This part caps the top of a lifting tube, holds the belt pulley below it, and is what meets the buffer when the tube reaches its lowest position. With x and y from the tube's axis, the tube measures 90 x 120 mm and has M8 threads in its end at x = ±35, y = ±51. The pulley's axle hangs on two M8 screws at x = -6, y = ±46, which pull toward the tube with up to 4 kN each. The buffer, 25 mm in diameter, comes up from below at x = 24, y = 91.5 with about 4.4 kN. Beside it a roller fills x = 39 to 57 from y = 78 outward, and the part must pass it. Fifty are needed each year.

The buffer stands outside the tube, so the lid grows an ear to meet it. The ear is 27 mm wide, 1 mm more than the buffer all round, and ends at y = 105. Its edge at x = 37.5 passes the roller with 1.5 mm to spare.

Bending at the ear's root sets the thickness. The lid keeps its full edge out to y = 76, just short of the roller, so the root is 36.5 mm wide. The buffer acts 29.5 mm beyond it: 4400 x 29.5/(36.5 x 15²/6) = 95 MPa in 15 mm of 6061-T6. At 10 mm it would be 213 MPa, too near yield.

Four countersunk M8 screws hold the lid to the tube and two more carry the axle, all flush on top. The belt's pull presses the lid onto the tube. The outline is flat, so it is laser-cut, then drilled, countersunk and tumbled.

The model, in OpenSCAD:

```openscad
// Middle lid.

$fn = 96;

STAGE_HALF = 60;
BOSS = 18;
MIDDLE_HALF = 45;
LID_T = 15;
LID_LIP = 2;
TRACK_W = 36;
TRACK_T = 10;
TRACK_Y = 42;
TRACK_SUNK = 2;
ROLLER_Y = TRACK_Y + TRACK_W + 1;
TRACK_FROM_MOUNT = 37;
BUFFER_D = 25;
BUFFER_AT = [-66, 12.5];
PULLEY_X = -6;
AXLE_SCREW = 46;
CLEAR = 9;  // M8
eps = 0.01;

function grid(first, second) = [for (a = first, b = second) [a, b]];

function pair(half, middle = 0) = [middle - half, middle + half];

function toward(from, to) = (to - from) / norm(to - from);

// The arc that rounds a square corner p, between its neighbours.
function arc(before, p, after, r) =
    let (a = toward(p, before), b = toward(p, after), steps = $fn / 4)
    [for (i = [0 : steps])
        let (t = 90 * i / steps)
        p + r * (a * (1 - sin(t)) + b * (1 - cos(t)))];

// A flat outline with square corners; a corner's third number is its radius.
module figure(corners) {
    n = len(corners);
    points = [for (c = corners) [c[0], c[1]]];
    polygon([for (i = [0 : n - 1])
        each arc(points[(i + n - 1) % n], points[i], points[(i + 1) % n], corners[i][2])]);
}

// A through hole from the top face, countersunk for a screw of size m.
module countersink(m, d, wall) {
    sink = 2.24 * m;
    rotate_extrude()
        polygon([
            [0, -eps],
            [d / 2, -eps],
            [d / 2, wall - (sink - d) / 2],
            [sink / 2 + eps, wall + eps],
            [0, wall + eps]
        ]);
}

CORNERS = grid(pair(MIDDLE_HALF - (BOSS + TRACK_SUNK) / 2), pair(STAGE_HALF - BOSS / 2));
AXLE_POINTS = grid([PULLEY_X], pair(AXLE_SCREW));

// The corners of the ear that reaches out past the roller to the buffer; first and second are the y of its roots.
function ear(half, first, second, r) =
    let (
        x = half - TRACK_SUNK + TRACK_T + TRACK_FROM_MOUNT + BUFFER_AT[0],
        y = ROLLER_Y + BUFFER_AT[1],
        sides = pair(BUFFER_D / 2 + 1, x),
        left = sides[0],
        right = sides[1],
        tip = y + BUFFER_D / 2 + 1
    )
    [[right, first, r], [right, tip, 6], [left, tip, 6], [left, second, 11]];

x = MIDDLE_HALF + LID_LIP;
y = STAGE_HALF + LID_LIP;

difference() {
    linear_extrude(LID_T)
        figure([
            [-x, -y, 2],
            [x, -y, 2],
            [x, ROLLER_Y - 3, 3],
            each ear(MIDDLE_HALF, ROLLER_Y - 3, y, 3),
            [-x, y, 2]
        ]);
    for (p = concat(CORNERS, AXLE_POINTS))
        translate(p)
            countersink(8, CLEAR, LID_T);
}
```
